- Job: keep the outer ring of a motor's front ball bearing in its housing against 200 N along the shaft.
- Bearing: 52 mm outside; the outer ring's face runs from 43.4 to 52 mm across. The inner ring, 33.6 across, turns.
- Take the bearing's rear face as datum. The housing's face round it lies 0.2 mm lower, with four M3 threads on a 59 mm circle at 45°.
- Four lugs on the housing form a 70.2 mm bore and rise 1.5 mm above the datum.
- The rotor turns 5.5 mm above the datum; its shaft is fitted afterwards through the middle.
- The shaft's largest diameter there is 32 mm.
- Inside a sealed motor, warm, some grease. 50,000 a year.

A flat ring is enough. It is blanked from C45 strip 3 mm thick, then drilled, countersunk and zinc plated.

The bore is 46 mm, so the ring covers the bearing's outer ring by 3 mm all round and stays 6.2 mm clear of the turning inner one. Outside it is 70 mm, which gives 0.1 mm each side between the lugs. They hold it on centre while the screws go in.

Only 5.5 mm is free below the rotor. With countersunk heads the screws end flush, and 2.5 mm remains. Each countersink is about 1.7 mm deep, so a straight 3.4 mm hole is left below it.

Because the housing's face lies 0.2 mm lower, the screws press the ring on the bearing. At 0.5 N m each pulls about 0.5 / (0.2 × 0.003) = 830 N, well above its 50 N share of the load.

CAD program (CadQuery, mm):

```python
"""Bearing keeper."""

import math
import cadquery as cq

KEEPER_OD, KEEPER_ID, KEEPER_T, KEEPER_CIRCLE = 70, 46, 3, 59
KEEPER_HOLE = 3.4
KEEPER_SINK = 6.72


def polar(radius, degrees):
    return radius * math.cos(math.radians(degrees)), radius * math.sin(math.radians(degrees))


def pattern(circle, start, count=4):
    return [polar(circle / 2, start + 360 * k / count) for k in range(count)]


KEEPER_SPOTS = pattern(KEEPER_CIRCLE, 45)


keeper = (
    cq.Workplane("XY")
    .circle(KEEPER_OD / 2)
    .circle(KEEPER_ID / 2)
    .extrude(KEEPER_T)
    .faces(">Z")
    .workplane(origin=(0, 0, KEEPER_T))
    .pushPoints(KEEPER_SPOTS)
    .cskHole(KEEPER_HOLE, KEEPER_SINK, 90, KEEPER_T)
)

result = keeper
```
